In an excavator's tool coupler a sliding wedge, 40 thick and 212 wide, holds the tool's lower pin in its notch. A part is needed to back the wedge and guide it.

Datum: the coupler's pivot, with y along the wedge's stroke.

- Two coupler plates stand 214 apart; the part is welded between them.
- The locked wedge lies from y = −128 to 130. The pin presses on it near y = −100, with up to 102 kN. It swings into its notch from the guide's side, and the notch's mouth, which must stay free, reaches up to y = −49. Rails in front of the wedge hold its upper end.
- The wedge's cylinder, 56 in diameter, lies on the wedge's middle plane and comes down to y = 90. It reaches 8 past the wedge's sliding face, which needs 0.5 of play.
- The wedge has through holes at y = 40, 70 to each side of the middle, which can pass grease to the front rails.
- Sand and sea water. Two a year.

The pin presses beyond any support that leaves the notch free, so the wedge tends to tip, and a long guide keeps the forces down. I make it 178 long, from y = −48 to 130. Its lower end then carries 102 × 230 / 178 = 132 kN.

It is a flat plate of 25 mm S355, 214 wide to fit between the coupler plates, laser-cut, then drilled and tapped. If its solid 108 mm shares that evenly, as a strip with welded ends, it bends with 132,000 × 214 / 12 / 11,250 = 209 MPa. The lower edge bears more, which is still to be checked.

A round-ended notch, 48 wide and 70 deep, makes room for the cylinder, which is 38 wide where it enters the plate. Two M16 × 1.5 threads take grease nipples. They stand opposite the wedge's holes when it is locked, so the same grease also reaches the front rails.

The model, in OpenSCAD:

```openscad
// Wedge guide. Backs the wedge, and is set by a gauge for welding; the cylinder lies in its notch. Two nipples grease it, and the rails through the wedge's holes.
// Here x is the brief's y, from the coupler's pivot; y runs across the coupler from its middle, and z from the face toward the wedge to the back.

$fn = 96;

function grid(xs, ys) = [for (x = xs, y = ys) [x, y]];

function either(size, middle = 0) = [middle - size, middle + size];

BUSH_FLANGE = 4;
END_PLAY = 1;
STICK_HALF = 100;
NOSE_HALF = STICK_HALF + 2;
ROCKER_Y = NOSE_HALF + BUSH_FLANGE + END_PLAY;
WEDGE_Y = [-128, 130];
GUIDE_T = 25;
GUIDE_Y = [-48, WEDGE_Y[1]];

WEDGE_HOLES = grid([40, 105], either(70));
GUIDE_NIPPLES = [WEDGE_HOLES[0], WEDGE_HOLES[1]];

// A rectangle from one x and y to another.
module between(xs, ys) {
    translate([xs[0], ys[0]])
        square([xs[1] - xs[0], ys[1] - ys[0]]);
}

// Round holes, to be cut from a profile.
module holes(diameter, places) {
    for (place = places)
        translate(place)
            circle(d = diameter);
}

// A slot along x, centred, with its length over the round ends.
module slot(length, width) {
    hull()
        for (x = either((length - width) / 2))
            translate([x, 0])
                circle(d = width);
}

module guide() {
    linear_extrude(height = GUIDE_T)
        difference() {
            between(GUIDE_Y, either(ROCKER_Y));
            translate([GUIDE_Y[1], 0])
                slot(140, 48);
            holes(16, GUIDE_NIPPLES);
        }
}

guide();
```
